This shell encloses a robot joint's brake and carries its encoder reader and drive board. z = 0 is the motor housing's rear face (137 mm across), rearward positive.

- End plate: 132.9 mm across, rear face z = 9.5; eight M2.5 threads on 125 mm from 22.5°; 3 mm dowel at 45°, to z = 13.5.
- Inside: brake, 100 mm across; disc, 78 mm, to z = 30; encoder ring, 67 mm, to z = 34.
- Reader: 82 mm board seated at z = 35.5, its 68.9 mm sensor 1 mm forward, 0.5 mm from the ring; three M1.6 screws on 76 mm from 30°.
- Drive board, 116 mm, on 5 mm standoffs from z = 35.5: four M2 studs on 106 mm from 45°, dowel at 30°. Three 18 × 13 mm heat pads at radius 49, at 240°, 300° and 330°.
- Plugged leads, up to 20 × 8 mm, pass at 0°, 180° and 270°, radius 53; the reader's own lead turns rearward at 90°.
- Cover: 134 mm bore; four M2.5 screws on 129 mm from 0°, dowel on 127 mm at 135°.
- 300 a year.

The encoder's 0.5 mm gap depends on the distance from the end plate to the reader's seat. Eight screws therefore clamp a thick wall straight onto the end plate, and the 2 mm skirt round it stops 0.1 mm short of the motor housing so that it cannot hold the shell off.

That thick wall, 10 mm from the 117 mm well to the outside, also has room for the long screws and the cover's threads, and gives off the board's heat. 6061-T6 conducts well and is cheap to cut. Skirt, seat face and encoder pilot are turned while the blank is held by a spare end.

A 3 mm cross wall carries reader, standoffs and heat pads. Its 69 mm hole centres the sensor and lets the encoder ring turn inside. Of four milled slots, 23 × 9 mm, three pass the leads with their plugs on; the fourth lies under the reader's lead.

A 2 mm spigot at the rear centres the cover.

The model, in FreeCAD:

```python
"""Middle shell."""

from math import cos, radians, sin, sqrt, tan

import FreeCAD as App
import Part
from FreeCAD import Vector

EDGE = 0.5  # chamfers and lead-ins
BREAK = 0.3  # seams and hole mouths
ROOT = 0.4  # radius in turned corners
SHELL_FIT = 0.1  # play of the thin shells' pilots, H8/f7
DOWEL_GRIP = 0.02
POINT = 140  # drill point angle
PITCH = {1.6: 0.35, 2: 0.4, 2.5: 0.45, 3: 0.5, 4: 0.7, 5: 0.8, 6: 1}  # ISO metric coarse
CLEAR = {1.6: 1.8, 2: 2.2, 2.5: 2.9, 3: 3.4, 4: 4.5, 5: 5.5, 6: 6.6}
BODY_D = 137
INNER_PCD = 125
DOWEL_D = 3
DOWEL_DEPTH = 6.5
DOWEL_HOLE_D = 3.1
DOWEL_ROOM = 5
DOWEL_ANGLE = 45
REAM_STOCK, REAM_ROOM = 0.2, 1
SHELL_BORE = 133
SEAT_T = 9.5
LEAD_SLOT_R = 50.5
LEAD_SLOT_L = 23
LEAD_SLOT_W = 9
LEAD_SLOT_CORNER = 2.5
SHELL_L = 36.5
SHELL_WALL_T, SHELL_WALL_BACK, SHELL_WELL_D, SHELL_HOLE_D = 3, 35.5, 117, 69
SEAM = 0.1  # the skirt stands off the housing, so that the screws clamp the shell's thick wall straight onto the end plate
COVER_PILOT_D, COVER_PILOT_L = 134, 2
SHELL_SCREWS = 8
SHELL_SCREW_START = 22.5
SHELL_SINK = 3.5
SMALL_SINK_D = 5
READER_PCD = 76
READER_SCREWS = 3
READER_SCREW_START = 30
STANDOFFS = 4
STANDOFF_PCD = 106
STANDOFF_START = 45
BOARD_PIN_ANGLE = 30
LEAD_WAYS = 0, 90, 180, 270
SEAM_BREAK = 0.2
COVER_SCREWS = 4
COVER_PCD = 129
COVER_THREAD_L = 7
COVER_PIN_PCD, COVER_PIN_ANGLE = 127, 135  # a dowel clocks the cover
SHELL_TOP = SHELL_L + COVER_PILOT_L
SHELL_WALL_FRONT = SHELL_WALL_BACK - SHELL_WALL_T
SHELL_OUTSIDE = [(BODY_D, SEAM, BREAK), (BODY_D, SHELL_L, SEAM_BREAK), (COVER_PILOT_D - SHELL_FIT, SHELL_L, -ROOT), (COVER_PILOT_D - SHELL_FIT, SHELL_TOP, EDGE)]
SHELL_INSIDE = [
    (SHELL_BORE, SEAM, EDGE), (SHELL_BORE, SEAT_T, -ROOT), (SHELL_WELL_D, SEAT_T, BREAK),
    (SHELL_WELL_D, SHELL_WALL_FRONT, -ROOT), (SHELL_HOLE_D, SHELL_WALL_FRONT, BREAK),
    (SHELL_HOLE_D, SHELL_WALL_BACK, BREAK), (SHELL_WELL_D, SHELL_WALL_BACK, -ROOT), (SHELL_WELL_D, SHELL_TOP, BREAK)]
FRONT, BACK = -1, 1


def polar(radius, angle):
    return radius * cos(radians(angle)), radius * sin(radians(angle))


def bolt_circle(pcd, count, start=0):
    return [polar(pcd / 2, start + 360 * k / count) for k in range(count)]


def tangent(radius, angle):
    """A place on a circle, with x along the tangent and -y outward."""
    return App.Placement(Vector(*polar(radius, angle), 0), App.Rotation(Vector(0, 0, 1), angle + 90))


def drill_depth(size, thread_length):
    return thread_length + 3 * PITCH[size]


def half_section(outside, inside):
    """The face that a round piece is revolved from: square corners, chamfered (edge > 0) or rounded (edge < 0)."""
    corners = [*outside, *reversed(inside)]
    points = [Vector(d / 2, 0, z) for d, z, _ in corners]
    cuts = []
    for k, (_, _, edge) in enumerate(corners):
        corner = points[k]
        back = (points[k - 1] - corner).normalize()
        ahead = (points[(k + 1) % len(points)] - corner).normalize()
        start = corner + back * abs(edge)
        end = corner + ahead * abs(edge)
        if edge > 0:
            cut = Part.LineSegment(start, end)
        else:
            middle = corner + (back + ahead) * (abs(edge) * (1 - 1 / sqrt(2)))
            cut = Part.Arc(start, middle, end)
        cuts.append((start, cut, end))
    edges = []
    for k, (start, cut, _) in enumerate(cuts):
        edges.append(Part.LineSegment(cuts[k - 1][2], start).toShape())
        edges.append(cut.toShape())
    return Part.Face(Part.Wire(edges))


def on_face(z, side, points):
    """Places on the face at z that looks to the FRONT or to the BACK."""
    return [App.Placement(Vector(x, y, z), App.Rotation(Vector(0, 1, 0), 90 - 90 * side)) for x, y in points]


def placed(shape, places):
    return [shape.transformed(place.toMatrix()) for place in places]


def hole(*steps, mouth=0):
    """The room of a blind stepped hole along -z: (diameter, depth) for each step, with a chamfered mouth and a drill's point."""
    wall, top = [], 0
    for d, depth in steps:
        wall += [(d, -top), (d, -depth)]
        top = depth
    first, last = steps[0][0], steps[-1][0]
    if mouth:
        wall[:1] = [(first + 2 * mouth, 0), (first, -mouth)]
    tip = top + last / 2 / tan(radians(POINT / 2))
    corners = [(0, 0), *wall, (0, -tip), (0, 0)]
    section = Part.makePolygon([Vector(d / 2, 0, z) for d, z in corners])
    return Part.Face(section).revolve(Vector(0, 0, 0), Vector(0, 0, 1), 360)


def tapped(size, thread_length):
    """The room of a blind tapped hole."""
    return hole((size, thread_length), (size - PITCH[size], drill_depth(size, thread_length)))


def dowel_hole():
    """The room of a blind reamed hole."""
    return hole((DOWEL_D - DOWEL_GRIP, DOWEL_DEPTH), (DOWEL_D - REAM_STOCK, DOWEL_DEPTH + REAM_ROOM), mouth=BREAK)


def dowel_room():
    """The room of a blind hole that slides over a dowel."""
    return hole((DOWEL_HOLE_D, DOWEL_ROOM), mouth=BREAK)


def lead_slots(ways):
    """Openings that the leads pass through with their plugs on."""
    slot = Part.makeBox(LEAD_SLOT_L, LEAD_SLOT_W, SHELL_TOP, Vector(-LEAD_SLOT_L / 2, -LEAD_SLOT_W / 2, 0))
    upright = [e for e in slot.Edges if e.BoundBox.ZLength > SHELL_TOP / 2]
    slot = slot.makeFillet(LEAD_SLOT_CORNER, upright)
    return placed(slot, [tangent(LEAD_SLOT_R, way) for way in ways])


DOWEL_POINTS = bolt_circle(INNER_PCD, 1, DOWEL_ANGLE)
SHELL_POINTS = bolt_circle(INNER_PCD, SHELL_SCREWS, SHELL_SCREW_START)
READER_POINTS = bolt_circle(READER_PCD, READER_SCREWS, READER_SCREW_START)
STANDOFF_POINTS = bolt_circle(STANDOFF_PCD, STANDOFFS, STANDOFF_START)
BOARD_PIN_POINTS = bolt_circle(STANDOFF_PCD, 1, BOARD_PIN_ANGLE)
COVER_POINTS = bolt_circle(COVER_PCD, COVER_SCREWS)
COVER_PIN_POINTS = bolt_circle(COVER_PIN_PCD, 1, COVER_PIN_ANGLE)

shell = half_section(SHELL_OUTSIDE, SHELL_INSIDE).revolve(Vector(0, 0, 0), Vector(0, 0, 1), 360)

rooms = lead_slots(LEAD_WAYS)
for x, y in SHELL_POINTS:
    rooms.append(Part.makeCylinder(CLEAR[2.5] / 2, SHELL_TOP, Vector(x, y, 0)))
    rooms.append(Part.makeCylinder(SMALL_SINK_D / 2, SHELL_SINK, Vector(x, y, SHELL_TOP - SHELL_SINK)))
rooms += placed(tapped(2.5, COVER_THREAD_L), on_face(SHELL_TOP, BACK, COVER_POINTS))
for points, d in ((STANDOFF_POINTS, 2), (READER_POINTS, 1.6)):
    for x, y in points:
        rooms.append(Part.makeCylinder(d / 2, SHELL_WALL_T, Vector(x, y, SHELL_WALL_FRONT)))
rooms += placed(dowel_hole(), on_face(SHELL_TOP, BACK, COVER_PIN_POINTS) + on_face(SHELL_WALL_BACK, BACK, BOARD_PIN_POINTS))
rooms += placed(dowel_room(), on_face(SEAT_T, FRONT, DOWEL_POINTS))

result = shell.cut(rooms).removeSplitter()
Part.show(result)
```
